Lower end of a vertical screw axis, which carries a 5 kg tool at up to 0.5 m/s. Datum: the profile's end face x = 0 (x outward), middle y = 0, underside z = 0.

- Profile: 54 wide up to z = 18, 42 wide above. M3 threads at (±22.8, 13), (±22.8, 5); 4 mm dowels at (±14, 3.75), 5 mm proud.
- Ball screw on z = 26. Its bearing, 15 across and 5 wide, lies from x = 2.7 to 7.7 and must float 1.2 mm either way.
- The carriage must stop 6 mm short of x = 0, on rubber-like bumpers 10 across and 8 long. Its end face covers |y| = 6.5 to 17.5, z = 19 to 37. Below z = 18.5 a guide block runs 1 mm ahead of it and must not be hit.
- A stop may bring about 2 kN.
- Cover band at z = 41.3, clamped by M3 at y = ±12.
- Room: 19 mm beyond the end face.
- 200 a year.

The stop settles the layout. A ring round the screw would be simplest, but it would reach down into the guide block's way. I use two bumpers at y = ±12.5, z = 32, wholly on the carriage's end face and 8.5 mm above the block. They are glued into pockets 2 mm deep, which leaves the 6 mm proud.

The bearing's seat is 15 mm across and 8.9 deep, so it has 1.2 mm behind the bearing. That leaves 3.1 mm of floor in a 12 mm cap. Between seat and pockets 1.3 mm of wall remains, and 0.3 at their chamfered mouths, which is thin, but the bumpers press on the pockets' floors and not on that wall.

The weak spot is the screws. The stop pushes at z = 32, above all four, and tips the cap about its lower edge. Each upper screw then takes 2000 × 32 / (2 × 13 + 2 × 5² / 13) = 2.1 kN. A stainless A2-70 M3 yields at about 2.3 kN, which is no margin, so the four screws are M3 x 16 of class 12.9, which yield at about 5.4 kN. Tightened to 1.5 N m, each clamps with about 2.5 kN, more than the 2.1 kN, so the stop doesn't lift the cap. They aren't stainless, so their heads are oiled against rust once they are in.

The outline follows the profile, and ends at z = 41.3 so that the band lies flat on it. One dowel goes into a round hole. The other goes into a slot 2 mm longer than wide, so their distance may vary.

It is milled from 6061-T6 plate in three set-ups, with the screw heads sunk.

The part in build123d (millimetres):

```python
"""Z end cap."""

import math
from types import SimpleNamespace as Sizes
from typing import NamedTuple
from build123d import *

DOWN = (0, 0, -1)
AHEAD = (1, 0, 0)
BOTH = (-1, 1)
PITCH = {2.5: 0.45, 3: 0.5, 4: 0.7, 5: 0.8, 12: 1.5}  # ISO metric coarse, and the cable glands' M12 x 1.5
CLEARANCE = {2.5: 2.9, 3: 3.4, 4: 4.5, 5: 5.5}
COUNTERBORE = {2.5: 5, 3: 6, 4: 8, 5: 9.5}
SUNK_HEAD = {3: (6.72, 1.86, 2)}  # ISO 10642
DRILL_POINT = 118
LEAD_IN = 0.5  # chamfer at the mouth of each seat
RAIL_12 = Sizes(name="miniature 12, standard", kn=2.84, width=12, high=8, waist=10, pitch=25, sink=4.5, top=13, gap=3, screw=8,
                block=(34.7, 27), steel=21.7, holes=(15, 20), deep=3.5, grams_mm=0.65, grams=34)
RAIL_9 = Sizes(name="miniature 9, long", kn=2.55, width=9, high=6.5, waist=7.4, pitch=20, sink=3.5, top=10, gap=2, screw=8,
               block=(39.9, 20), steel=29.9, holes=(16, 15), deep=3, grams_mm=0.38, grams=26)
BEARING = {"6202": (15, 35, 11), "6000": (10, 26, 8), "608": (8, 22, 7), "696": (6, 15, 5), "7001": (12, 28, 8), "708": (8, 22, 7)}
FLANGE_60 = dict(frame=60, corner=6, circle=70, bolt=5, flange=7, spigot=(50, 3), shaft=(14, 30))
FLANGE_40 = dict(frame=40, corner=3, circle=46, bolt=4, flange=5, spigot=(30, 2.5), shaft=(8, 25))
Y_SERVO = Sizes(**FLANGE_60, watts=200, torque=(0.64, 1.91), grams=1160, body=90, band=14, encoder=(46, 12), aside=17,
                power=Sizes(hood=(32, 60, 28, 11), at=45, plug=(68, 94, 13, 11)), signal=Sizes(hood=(74, 98, 26, 8), at=87, plug=(61, 86, 17, 15)))
Z_SERVO = Sizes(**FLANGE_40, watts=100, torque=(0.32, 0.95), grams=600, body=75, band=20, encoder=(35, 20), aside=10,
                power=Sizes(hood=(36, 60, 22, 13), at=20, plug=(64, 92, 13, 11)), signal=Sizes(hood=(70, 94, 24, 14), at=62, plug=(56, 84, 15, 15)))
Y = Sizes(name="Y", length=602, half=41, shoulder=39, edge=1, neck=31.5, mouth=26, height=58, groove=20, line=52, cap=14,
          band=28.5, cover_screws=21, end_screw=(3, 16, 8.5), end_screws=[(36, 31), (36.5, 4.5)],
          inside=[(28.5, 33.5), (35, 27), (35, 7.2), (10.5, 7.2), (10.5, 11), (0, 11)], duct=None, end_dowels=(30.5, 3.6),
          rail=RAIL_9, rails=(-23.5, 23.5), seat=6, seat_wide=17, rail_from=32, rail_length=560, blocks=(-42, 42), block_screw=8,
          under=[(0, 40), (9, 40), (9, 14), (13.5, 14), (13.5, 16), (34, 16), (34, 21.5), (27.6, 21.5)], flank=27.6, trough=None, crown=39, guides=(-65, -34, 34, 65),
          at=104, travel=(-4, 424), body=(-78, 62), wing=(47, 38.5), top=72,
          pad=(9, 9), pad_row=34, pads=(-42, 42), dowel=5, cap_screws=(-18, 18), cap_screw=12, flag=-18,
          slider=[(58, 42), (67, 36), (70, 31)], bevel=2, flag_spacer=8, sensor_screws=36, sensors=[(83, 1), (127, 1), (509, 1)],
          servo=Y_SERVO, axis=31, plate=(62, 62, 12), housing=(60, 60, 36), block=26, collar=0, corner=6, key_hole=(6, 10.5), key_turn=90,
          housing_bolt=(4, 20, 10), housing_bolts=(12, 19), housing_bores=(33, 23), spigot=4, fixed="7001", floating="608",
          screw=15, lead=20, drive_end=10, coupling=Sizes(d=30, length=32, screw=(3, 12)), nut=(28, 55), nut_flange=(48, 32, 10), nut_circle=38, nut_screw=(4, 20),
          nut_grams=260, nipple=(-27, 7), bumper=(26, 17, 12), recess=2.5, lead_row=25, distributor=20, clips=(105, 250, 420))
Z = Sizes(name="Z", length=284, half=27, shoulder=18, edge=0.5, neck=21, mouth=13, height=42, groove=None, line=36, cap=12,
          band=15.5, cover_screws=12, end_screw=(3, 16, 8.5), end_screws=[(22.8, 13), (22.8, 5)],
          inside=[(18.5, 7.5), (0, 7.5)], duct=None, end_dowels=(14, 3.75),
          rail=RAIL_12, rails=(0,), seat=6, seat_wide=15, rail_from=32, rail_length=250, blocks=(4, 39.7), block_screw=8,
          under=[(0, 33), (6.5, 33), (6.5, 13), (17.5, 13)], flank=17.5, trough=None, crown=21, guides=(-44.5, -16, 16, 44.5),
          at=63, travel=(-9, 159), body=(-42, 56), wing=(32, 25.5), top=55,
          pad=(10, 9), pad_row=21, pads=(-26, 26), dowel=4, cap_screws=(-13, 13), cap_screw=10, flag=0,
          slider=[(36, 27.5), (47, 22), (49, 18)], bevel=1.5, flag_spacer=8, sensor_screws=24, sensors=[(50, 1), (100, 1), (226, 1)],
          servo=Z_SERVO, axis=26, plate=(52, 54, 9), housing=(52, 54, 50), block=20, collar=6, corner=5, key_hole=(5, 5.5), key_turn=0,
          housing_bolt=(3, 16, 8), housing_bolts=(8, 17), housing_bores=(23, 18), spigot=2, fixed="708", floating="696",
          screw=12, lead=10, drive_end=6, coupling=Sizes(d=20, length=28, screw=(2.5, 8)), nut=(22, 28), nut_flange=(36, 22, 6), nut_circle=29, nut_screw=(3, 12),
          nut_grams=75, nipple=(-18.5, 0), bumper=(21, 13.5, 6), recess=1.5, lead_row=9, distributor=4, clips=(67, 170))
SCORE = (2, 0.6)  # wide, deep
BAND = Sizes(thick=0.1, recess=0.7, play=0.5)  # spring-hard strip; it lies in a recess in the lips, and the slider lifts it as it passes
BEARING_FLOAT = 1.2  # end room of the far bearing either way, for the lengths of screw and profile and for heat
END_BUMPER = Sizes(d=10, length=8, row=12.5, height=32, play=0.1)
END_DOWEL = 4
SLOT_SPARE = 2  # the second dowel of each pair lies in a slot that is so much longer than wide
DOWEL_LENGTH = {4: 10, 5: 12}


class Holes(NamedTuple):
    """A set of like holes. depth is that of the full diameter, or of the thread."""
    kind: str  # drill, tap, ream, bore, mill or slot
    d: float
    into: tuple
    mouths: list
    depth: float
    through: bool = False
    screw: int = 0  # the screw that it clears
    head: tuple = ()  # counterbore: diameter, depth
    sink: float = 0  # countersink: diameter
    pilot: float = 0  # depth of a tap drill that runs on through
    lead: float = 1  # how far a reamer stops short of its drill
    along: tuple = ()  # the way that a slot is long

    @property
    def drilled(self):
        """How deep the drill goes."""
        spare = {"tap": 3 * PITCH.get(self.d, 0), "ream": self.lead}.get(self.kind, 0)
        return self.pilot or self.depth + (0 if self.through else spare)


def clear(screw, into, mouths, thick, grip=None, sunk=False):
    """Clearance holes; with grip, counterbored until so much is left."""
    head = (COUNTERBORE[screw], thick - grip) if grip else ()
    return Holes("drill", CLEARANCE[screw], into, mouths, thick, True, screw, head, SUNK_HEAD[screw][0] if sunk else 0)


def tapped(screw, into, mouths, depth, through=False, pilot=0):
    return Holes("tap", screw, into, mouths, depth, through, screw, pilot=pilot)


def dowel_slot(d, into, pair, depth):
    """For the second dowel of a pair. It points to the first, so that their distance may scatter."""
    return Holes("slot", d, into, pair[1:], depth, along=tuple((Vector(pair[0]) - Vector(pair[1])).normalized()))


def slot_shape(holes):
    with BuildPart() as slot:
        with BuildSketch():
            SlotOverall(holes.d + SLOT_SPARE, holes.d)
        extrude(amount=holes.depth)
    return slot.part


def hole_shape(holes):
    """What one hole takes away, along z from its mouth."""
    r, rim = holes.d / 2, [(0, 0)]
    if max(map(abs, holes.into)) < 1:  # a slanted hole begins above its face
        rim = [(0, -r), (r, -r)]
    if holes.head:
        rim += [(holes.head[0] / 2, 0), (holes.head[0] / 2, holes.head[1]), (r, holes.head[1])]
    elif holes.sink:
        rim += [(holes.sink / 2, 0), (r, holes.sink / 2 - r)]
    else:
        rim += [(r, 0)]
    rim.append((r, holes.depth))
    if holes.through or holes.kind in ("bore", "mill"):
        rim.append((0, holes.depth))
    else:
        core = {"tap": r - PITCH.get(holes.d, 0) / 2, "ream": r - 0.1}.get(holes.kind, r)
        point = 0 if holes.pilot else core / math.tan(math.radians(DRILL_POINT / 2))
        rim += [(core, holes.depth), (core, holes.drilled)] * (core < r) + [(0, holes.drilled + point)]
    with BuildPart() as hole:
        with BuildSketch(Plane.XZ):
            Polygon(*dict.fromkeys(rim), align=None)
        revolve(axis=Axis.Z)
    return hole.part


def drill(table):
    """Cuts each set of holes in the table from the part that is being built."""
    for holes in table.values():
        shape = slot_shape(holes) if holes.along else hole_shape(holes)
        with Locations(*[Plane(mouth, x_dir=holes.along or None, z_dir=holes.into).location for mouth in holes.mouths]):
            add(shape, mode=Mode.SUBTRACT)


def seat(d, into, mouth, depth, through=False):
    """A bored seat with its lead-in."""
    return Holes("bore", d, into, [mouth], depth, through, sink=d + 2 * LEAD_IN)


def round_pocket(d, into, mouth, depth, through=False):
    return Holes("mill", d, into, [mouth], depth, through)


def mirrored(half):
    """A whole outline from one half."""
    return half + [(-y, z) for y, z in reversed(half) if y]


def outside(m, top, scored=False):
    """Left half of a module's outline, from the middle of its underside to the top of its neck."""
    def score(y, z):
        return [(y, z - SCORE[0] / 2), (y - SCORE[1], z - SCORE[0] / 4), (y - SCORE[1], z + SCORE[0] / 4), (y, z + SCORE[0] / 2)] if scored and z else []
    return [(0, 0), (m.half - 0.5, 0), (m.half, 0.5), *score(m.half, m.groove), (m.half, m.shoulder - m.edge), (m.half - m.edge, m.shoulder),
            (m.neck, m.shoulder), *score(m.neck, m.line), (m.neck, top - 1), (m.neck - 1, top)]


def band_under(m):
    return m.height - BAND.recess


def end_screws(m, x):
    return [(x, s * y, z) for y, z in m.end_screws for s in BOTH]


def end_dowels(m, x):
    """They set the ball screw's bearings true to the rails."""
    return [(x, s * m.end_dowels[0], m.end_dowels[1]) for s in BOTH]


END_DOWEL_DEEP = DOWEL_LENGTH[END_DOWEL] / 2 + 0.5


def cover_screws(m, x, z):
    return [(x, s * m.cover_screws, z) for s in BOTH]


def end_holes(m, outer):
    """Of a piece that closes a profile: its inner face is at x = 0, and its outer face at x = outer."""
    size, _, grip = m.end_screw
    way = math.copysign(1, outer)
    return {"screws": clear(size, (-way, 0, 0), end_screws(m, outer), abs(outer), grip),
            "cover": tapped(3, DOWN, cover_screws(m, way * m.cap / 2, band_under(m)), 6.5)}


def end_plate(m, outer):
    """A plate with the module's outline, low enough for the band to lie on it."""
    with BuildPart() as plate:
        with BuildSketch(Plane.YZ):
            Polygon(*mirrored(outside(m, band_under(m))), align=None)
        extrude(amount=abs(outer), dir=(outer, 0, 0))
    return plate.part


END_BUMPER_POCKETS = Holes("mill", END_BUMPER.d + END_BUMPER.play, AHEAD, [(0, s * END_BUMPER.row, END_BUMPER.height) for s in BOTH],
                           END_BUMPER.length - Z.bumper[2], sink=END_BUMPER.d + END_BUMPER.play + 2 * LEAD_IN)


def end_cap_holes(m):
    (_, outer, width), mouth = BEARING[m.floating], m.recess if m is Y else 0
    return {**end_holes(m, m.cap),
            "dowel": Holes("ream", END_DOWEL, AHEAD, end_dowels(m, 0)[:1], END_DOWEL_DEEP),
            "slot": dowel_slot(END_DOWEL, AHEAD, end_dowels(m, 0), END_DOWEL_DEEP),
            "bumper": round_pocket(m.bumper[0], AHEAD, (0, 0, m.axis), m.recess) if m is Y else END_BUMPER_POCKETS,
            "bearing": seat(outer, AHEAD, (mouth, 0, m.axis), m.recess + width + 2 * BEARING_FLOAT - mouth)}


# The stop pulls on the end screws: M3 x 16 of class 12.9, tightened to 1.5 N m, not stainless
Z_CAP_HOLES = end_cap_holes(Z)
holes = Z_CAP_HOLES
m = Z
holes = holes

with BuildPart() as cap:
    add(end_plate(m, m.cap))
    drill(holes)

result = cap.part
```
